An intermediate gear in a film-stretching drive turns on a ball bearing (12 x 32 x 10 mm), and needs a fixed stud that sets its centre closely enough for the teeth to mesh. The stud stands on an 8 mm steel plate with a reamed 14 mm hole and is reached from both sides. The bearing's inner ring must sit 44 above the plate and be held there. Gear forces add up to at most 570 N sideways at the bearing. A neighbouring gear of 64.5 tip radius turns 75 from the stud's axis, between 20 and 35 above the plate. Covered, greased, indoors; 300 a year.

The neighbouring gear leaves 75 − 64.5 = 10.5 from the stud's axis, so the stem can't be thicker than about 20. It is 18 across and clears the teeth by 1.5. Its worst section is just above the foot, around the thread: 570 x 41/550 = 42 MPa, which free-cutting steel carries easily.

The centre comes from a 13.98 pilot in the reamed hole. The pilot is 6 long and stops 2 short of the plate's far side, so that an M8 screw and a heavy washer pull the 22 mm collar down onto the plate. The collar tapers to the stem by 8 up, well below the gear.

The bearing's seat is 12 across and 9.5 long, half a millimetre less than the ring, so the end washer clamps the ring and not the stud. Everything is turned about one axis, which keeps pilot and seat in line.

CAD program (OpenSCAD, mm):

```openscad
// Gear stud.

$fn = 96;

WEB = 8;
TOP_Z = 598;
TOP_TOP = TOP_Z + WEB;
HIGH_GEAR_Z = 648;
STUD_PILOT = 14;
PITCH = [[3, 0.5], [4, 0.7], [5, 0.8], [6, 1], [8, 1.25], [10, 1.5], [12, 1.75]];

// A solid of revolution about z, from [diameter, z] corners.
module turned(profile) {
    rotate_extrude()
        polygon([for (p = profile) [p[0] / 2, p[1]]]);
}

// A blind thread that runs down from the origin: thread, drilled run-out and drill point.
module tapped(d, depth) {
    pitch = lookup(d, PITCH);
    core = d - pitch;
    floor_z = -depth - 3 * pitch;
    turned([
        [0, 1],
        [0, floor_z - core / 2 / tan(59)],
        [core, floor_z],
        [core, -depth],
        [d, -depth],
        [d, 1]
    ]);
}

STUD_SEAT = HIGH_GEAR_Z + 2 - TOP_TOP;

pilot = STUD_PILOT - 0.02;
foot = 2 - WEB;

difference() {
    turned([
        [0, foot],
        [pilot - 1, foot],
        [pilot, foot + 0.5],
        [pilot, 0],
        [22, 0],
        [22, 6],
        [18, 8],
        [18, STUD_SEAT],
        [12, STUD_SEAT],
        [12, STUD_SEAT + 9],
        [11, STUD_SEAT + 9.5],
        [0, STUD_SEAT + 9.5]
    ]);
    translate([0, 0, foot])
        rotate([180, 0, 0])
            tapped(8, 18);
    translate([0, 0, STUD_SEAT + 9.5])
        tapped(6, 12);
}
```
